Operators push work against a stop at the rear of a robot's table to place it by feel. The stop lies on a 3 mm sheet, directly behind a 6.35 mm thick working plate; 25 mm of the sheet's depth and its full 200 mm of width are free. Two M4 screws, 12 mm long, reach down through the sheet, 12.5 mm from its rear edge, into supports 134 mm apart and centred on its width, and need at least 6 mm of thread there. A glue needle can travel 10 mm over the stop, and at its lowest it is 9 mm above the sheet. If the table runs into its end buffer at 500 mm/s with 10 kg of loose work, the buffer stops it in about 3.6 mm. Plan for 300 pieces a year.

Height is squeezed from both sides: above 6.35 mm to catch the work, below 9 mm to miss the needle. Plate 7.94 mm thick gives a 1.6 mm lip and passes 1 mm under the needle.

In a crash the work pushes with 10 × 0.5² / (2 × 0.0036) = 350 N on average. Two M4 screws would see about 20 MPa in shear even without friction, so two are enough.

The bar fills the free 25 × 200 mm, which gives wide work a long edge to line up with. The screw heads are sunk 5.8 mm and cannot catch work or needle. The 2.15 mm left under them lets the 12 mm screws enter the supports by 6.8 mm.

It is milled from 6061-T6 in two set-ups and anodised black.

CAD program (CadQuery, mm):

```python
"""Fence."""

import cadquery as cq

MID_PLATE = 7.94
CLEARANCE = {3: 3.4, 4: 4.5, 5: 5.5, 6: 6.6}
COUNTERBORE = {3: 6, 4: 8, 5: 9.5, 6: 11}
CHEEK_X = 67
TABLE_W = 200
TABLE_U = (-106, 49)
FIXTURE_L = 130
FENCE_L = TABLE_U[1] - TABLE_U[0] - FIXTURE_L
TABLE_GRIP = 2.15  # metal under the heads of the table's screws

fence = (
    cq.Workplane("XY")
    .rect(FENCE_L, TABLE_W)
    .extrude(MID_PLATE)
    .edges("|Z")
    .fillet(1.5)
    .faces(">Z")
    .workplane(origin=(0, 0, MID_PLATE))
    .pushPoints([(0, -CHEEK_X), (0, CHEEK_X)])
    .cboreHole(CLEARANCE[4], COUNTERBORE[4], MID_PLATE - TABLE_GRIP)
)

result = fence
```
